A serving robot's drive wheel sits beside a trailing arm built from two side plates, 42 mm wide outside. Design the side plate; the same one is used on both sides of the arm.

Positions are (ahead, up) in mm from the wheel's axle:
- Pivot bush, 12 mm outside, at (124, 19).
- Damper's lower pin, 8 mm, at (6, 27).
- Fixed 10 mm stop pin at (76, 27). It ends the arm's swing at 3.2 degrees of wheel drop and 4.6 of rise.
- The wheel's 14 mm shaft passes through and must come out downwards. A block and a clamp between the plates hold it, so the plate only clears it. The block is 44 mm long, centred on the axle, from 6 to 14 up.
- A fixed foot under the arm, from 60 to 122 ahead, has its top at 5 up.
- Load: up to 370 N on the tyre, 82 mm outboard of the arm's middle.
- Wet floors.
- 8,000 a year.

The tyre stands well outside the arm, so it twists it: 370 N x 82 mm = 30 N m. Over the 39 mm between the plates' middles that is about 780 N, up on one and down on the other. I choose 3 mm S355, laser cut. Taken as a cantilever that reaches from the block to the pivot, the plate is 35 mm high at its neck just ahead of the axle and sees about 120 MPa.

Around the axle the plate reaches down beside the shaft. A 14.4 mm slot, open below, lets the wheel drop out. Further forward the underside steps up, and at full droop it still clears the foot by about 1 mm.

A curved slot 10.6 mm wide round the stop pin limits the swing, so no separate stop is needed. The pivot and damper holes are drilled and reamed after both plates are welded to the block, so that the pins run true. Zinc plating keeps off rust.

The part in CadQuery (millimetres):

```python
"""Drive cheek. y runs ahead from the wheel's axle, and z up from the floor, so the axle lies at z = 75."""

import math
import cadquery as cq

SHEET = 3
THICK = 8
DRIVE_WEB_L = 44
DRIVE_PIVOT, DRIVE_HORN, DRIVE_STOP, DRIVE_SWING = (124, 94), (6, 102), (76, 102), [-3.2, 4.6]  # the wheel drops 7 and rises 10
STOP_PLAY = 0.3
PIN_D = 10
DAMPER_PIN_D = 8
BUSH_D = 12
CLAMP = (35, 44, THICK)
AXLE_SLOT = 14.4
WHEEL_D = 150
AXLE_Z = WHEEL_D / 2
SHAFT_FLATS = 12


def cheek_plate(outline, holes):
    """A side plate in (y, z): its corners with their radii, and its holes with their diameters."""
    plate = cq.Workplane("YZ").polyline([corner[:2] for corner in outline]).close().extrude(SHEET / 2, both=True)
    for y, z, r in outline:
        if r:
            plate = plate.edges("|X").edges(cq.selectors.NearestToPointSelector((0, y, z))).fillet(r)
    for y, z, d in holes:
        plate = plate.cut(cq.Workplane("YZ").moveTo(y, z).circle(d / 2).extrude(SHEET, both=True))
    return plate


def stop_slot(pivot, pin, angles, d=PIN_D):
    """The slot round a stop pin; its ends meet the pin when that has gone round the pivot by these angles."""
    reach, start = math.dist(pivot, pin), math.degrees(math.atan2(pin[1] - pivot[1], pin[0] - pivot[0]))
    play = math.degrees(STOP_PLAY / reach)
    first, last = start + min(angles) + play, start + max(angles) - play
    middle = (first + last) / 2
    inner, outer = reach - d / 2 - STOP_PLAY, reach + d / 2 + STOP_PLAY

    def at(radius, angle):
        a = math.radians(angle)
        return pivot[0] + radius * math.cos(a), pivot[1] + radius * math.sin(a)

    return (
        cq.Workplane("YZ")
        .moveTo(*at(outer, first))
        .threePointArc(at(outer, middle), at(outer, last))
        .tangentArcPoint(at(inner, last), relative=False)
        .threePointArc(at(inner, middle), at(inner, first))
        .tangentArcPoint(at(outer, first), relative=False)
        .close()
        .extrude(SHEET, both=True)
    )


CLAMP_Z = AXLE_Z - SHAFT_FLATS / 2 - CLAMP[2]
DRIVE_PINS = [(*DRIVE_PIVOT, BUSH_D), (*DRIVE_HORN, DAMPER_PIN_D)]

end, foot, (y, z), (horn_y, horn_z), (stop_y, stop_z) = DRIVE_WEB_L / 2 + 3, CLAMP_Z + 3, DRIVE_PIVOT, DRIVE_HORN, DRIVE_STOP
outline = [(-end, foot, 3), (end, foot, 3), (end, z - 8, 10), (y + 12, z - 12, 11), (y + 12, z + 10, 11), (stop_y + 4, stop_z + 22, 20), (horn_y - 12, horn_z + 16, 15), (-end, 94, 10)]

axle_slot = (
    cq.Workplane("YZ")
    .center(0, foot)
    .slot2D(2 * (AXLE_Z - foot) + AXLE_SLOT, AXLE_SLOT, 90)
    .extrude(SHEET, both=True)
)
lead_in = (
    cq.Workplane("YZ")
    .center(0, foot)
    .polyline([(-AXLE_SLOT / 2 - 1, 0), (AXLE_SLOT / 2 + 1, 0), (AXLE_SLOT / 2, 1), (-AXLE_SLOT / 2, 1)])
    .close()
    .extrude(SHEET, both=True)
)

result = (
    cheek_plate(outline, DRIVE_PINS)
    .cut(stop_slot(DRIVE_PIVOT, DRIVE_STOP, DRIVE_SWING))
    .cut(axle_slot)
    .cut(lead_in)
)
```
